A robotic mower of 9.5 kg needs grip on wet grass from two driven wheels, each putting down up to 11.8 Nm, with the axle 99 mm above the lawn. This part goes over a plastic rim 41 mm long. From the rim's inboard edge, it is 157 mm across at 3 mm and tapers to 155.9 mm at 41 mm, where a cap flange of 155.2 mm follows. Twelve keys on the rim, 3 mm wide and 2 mm high, run from 3 to 19 mm. The body's wheel arch can come as close as 102 mm to the axle. It lives outdoors in sun and mud; 60,000 a year are wanted.

Sun and standing water point to EPDM, pressed and cured in a mould that also forms the tread.

The bore is 154.6 mm across, so the tyre stretches by 1.6% and grips the rim. Friction alone isn't trusted with the torque. Twelve pockets take the rim's keys: 11.8 Nm at 79.5 mm radius is 148 N, or 12 N a key, which is 0.4 MPa on the rubber. The pockets are closed at both ends, so the tyre can't walk down the taper.

The tread has two rows of 24 lugs, 10 mm high, staggered by half a pitch so that one row bites between the lugs of the other. They narrow from about 7 mm at the root to 3 mm at the tip. Moulded at 198 mm across, the tyre grows to 200 mm on the rim, which stays inside the arch. The last 2 mm of the bore is wider, to pass round the cap.

The model, in CadQuery:

```python
"""Tyre. z runs outward along the axle; the rim's inboard edge lies at z = 40."""

import cadquery as cq

WHEEL_R = 99  # over the lugs; the height of the rear axle
TYRE_Z, TYRE_R, RIM_R, STRETCH = (39, 83), 89, 78.5, 1.2  # pulled onto the rim, the tyre grows by 1 mm at its lugs
TYRE_KEY_Z = (TYRE_Z[0] + 4, TYRE_Z[0] + 20)  # the rim's keys lie in closed pockets, so the tyre can neither turn nor walk off
LUGS = 24
LUG_PHASE = 3.7


def turned(body, count, first=0):
    """Copies of the body at even steps about z."""
    shape = body.val()
    return cq.Workplane("XY").polarArray(0, first, 360, count).eachpoint(lambda loc: shape.moved(loc))


inner, outer = TYRE_Z
middle = (inner + outer) / 2
lug = [(TYRE_R - 1, -3.6), (WHEEL_R - 0.02, -1.5), (WHEEL_R - 0.02, 1.5), (TYRE_R - 1, 3.6)]


def lug_to(z):
    """A lug from the middle of the tread to z."""
    return (
        cq.Workplane("XY", origin=(0, 0, middle))
        .polyline(lug)
        .close()
        .extrude(z - middle)
        .edges("|Z and >X")
        .fillet(0.8)
    )


tyre = (
    cq.Workplane("XZ")
    .moveTo(RIM_R - STRETCH, inner)
    .lineTo(TYRE_R - 1, inner)
    .tangentArcPoint((1, 1), relative=True)
    .lineTo(TYRE_R, outer - 1)
    .tangentArcPoint((-1, 1), relative=True)
    .lineTo(RIM_R - 0.6, outer)
    .lineTo(RIM_R - 0.6, outer - 2)
    .lineTo(RIM_R - STRETCH - 0.55, outer - 4)
    .close()
    .revolve(360, (0, 0, 0), (0, 1, 0))
)
tyre = tyre.union(turned(lug_to(outer - 0.6), LUGS, LUG_PHASE))
tyre = tyre.union(turned(lug_to(inner + 0.6), LUGS, LUG_PHASE + 180 / LUGS))

key = cq.Workplane("XY", origin=(RIM_R - 4, 0, TYRE_KEY_Z[0])).box(
    6, 3, TYRE_KEY_Z[1] - TYRE_KEY_Z[0], centered=(False, True, False)
)
tyre = tyre.cut(turned(key, 12, 15))

result = tyre
```
